- Connects a crank in a humanoid robot's spine to a fixed post at its waist. With a second rod it bows and leans the trunk.
- Datum: the ball centre at one end. The other ball centre is 140 mm away.
- Both rod ends have an M6 female thread. The thread's mouth is 26 mm from the ball centre, and it is 13 mm deep. A 3 mm lock nut goes on each.
- Force: up to 1.13 kN in push or pull, at the ends of the trunk's travel.
- The length must be adjustable at assembly.
- Dry indoor air, in open view. Ten a year.

Between two ball joints the rod sees only push and pull, so a plain round bar is enough. I cut 6 mm stainless 304 bar to 112 mm, chamfer the ends by 0.5 mm and thread them M6 on the lathe. Stainless needs no coating, which would crowd the threads.

Each end enters its rod end by 12 of the 13 mm, two diameters of thread, and leaves 1 mm for adjustment inward. The lock nuts hold the setting.

Buckling is the case to check. Over 140 mm Euler's formula gives a 6 mm bar π² × 193,000 × 63.6 / 140² = 6.2 kN, which is 219 MPa on its 28.3 mm². Annealed 304 yields before that, at about 205 MPa, so Johnson's formula applies: 205 × (1 − 205 / (4 × 219)) = 157 MPa, or 4.4 kN, nearly four times the load. At the thread's core of about 17.9 mm² the stress is 1,130 / 17.9 = 63 MPa, well under the yield of 304.

CAD program (FreeCAD, mm):

```python
"""Long waist rod."""

import FreeCAD as App
import Part
from FreeCAD import Vector

ROD_D = 6
ROD_SETBACK = 14
ROD_CHAMFER = 0.5
WAIST_DRIVES_Z = (72, 140)

centres = WAIST_DRIVES_Z[1]

rod = Part.makeCylinder(ROD_D / 2, centres - 2 * ROD_SETBACK, Vector(0, 0, ROD_SETBACK))
ends = [e for e in rod.Edges if isinstance(e.Curve, Part.Circle)]
result = rod.makeChamfer(ROD_CHAMFER, ends)

Part.show(result)
```
